Oil, wiring and a motor sit inside a robot's base, and this cover closes it from below against coolant. It lies in a recess 7 mm deep, an octagon 198 mm across whose four main sides are 108 mm long and whose corners have 12 mm radii, around an opening of 184 mm; four M4 threads stand on a 143 mm square in the recess floor, and a foam gasket between floor and cover is held to 1 mm by steel shims. The base stands flat on its support, so nothing may reach below the recess; it carries no load but the gasket's, and 300 are needed a year.

This is a flat cover with a plain outline, so I laser-cut it from S235 sheet and zinc-plate it against coolant.

The recess settles the thickness. Of its 7 mm the gasket takes 1 and a 3 mm plate leaves 3, and M4 button heads are 2.2 mm high. A 4 mm plate would leave 2.0 mm, and the robot would stand on its screw heads.

The outline follows the recess with 0.4 mm of play all round, so the plate drops in and still covers the whole gasket. Four 4.5 mm holes on the 143 mm square take the screws. The shims stop the squeeze at each screw, so the plate is not drawn down into the foam.

CAD program (build123d, mm):

```python
"""Bottom plate."""

import math
from build123d import *

CLEAR = {3: 3.4, 4: 4.5, 5: 5.5, 6: 6.6, 8: 9, 10: 11, 12: 13.5}
BOTTOM_T = 3
BOTTOM_SCREWS = 143


def spot(side, level, point=(0, 0)):
    place = list(point[:2])
    place.insert("XYZ".index(side[-1]), level)
    return Vector(*place)


def outline(corners, side="Z", level=0):
    """A face through corners (u, v) or (u, v, radius)."""
    points, turns = [spot(side, level, c) for c in corners], []
    for k, corner in enumerate(corners):
        p, r = points[k], corner[2] if len(corner) > 2 else 0
        a, b = (points[k - 1] - p).normalized(), (points[(k + 1) % len(points)] - p).normalized()
        half = math.acos(max(-1, a.dot(b))) / 2
        turns.append([p + a * (r / math.tan(half)), p + (a + b).normalized() * (r / math.sin(half) - r), p + b * (r / math.tan(half))] if r else [p])
    edges = []
    for turn, following in zip(turns, turns[1:] + turns[:1]):
        if len(turn) == 3:
            edges.append(Edge.make_three_point_arc(*turn))
        if (following[0] - turn[-1]).length > 1e-6:
            edges.append(Edge.make_line(turn[-1], following[0]))
    return Face(Wire(edges))


def shrunk(corners, by):
    """An anticlockwise outline moved inward."""
    points, out = [Vector(*c[:2]) for c in corners], []
    for k, corner in enumerate(corners):
        a, b = (points[k] - points[k - 1]).normalized(), (points[(k + 1) % len(points)] - points[k]).normalized()
        p = points[k] + Vector(-a.Y - b.Y, a.X + b.X) * (by / (1 + a.dot(b)))
        out.append((p.X, p.Y, corner[2] - math.copysign(1, a.cross(b).Z) * by))
    return out


BOTTOM = [(99, 54, 12), (54, 99, 12), (-54, 99, 12), (-99, 54, 12), (-99, -54, 12), (-54, -99, 12), (54, -99, 12), (99, -54, 12)]

with BuildPart() as plate:
    extrude(outline(shrunk(BOTTOM, 0.4)), BOTTOM_T)
    with GridLocations(BOTTOM_SCREWS, BOTTOM_SCREWS, 2, 2):
        Hole(CLEAR[4] / 2)

result = plate.part
```
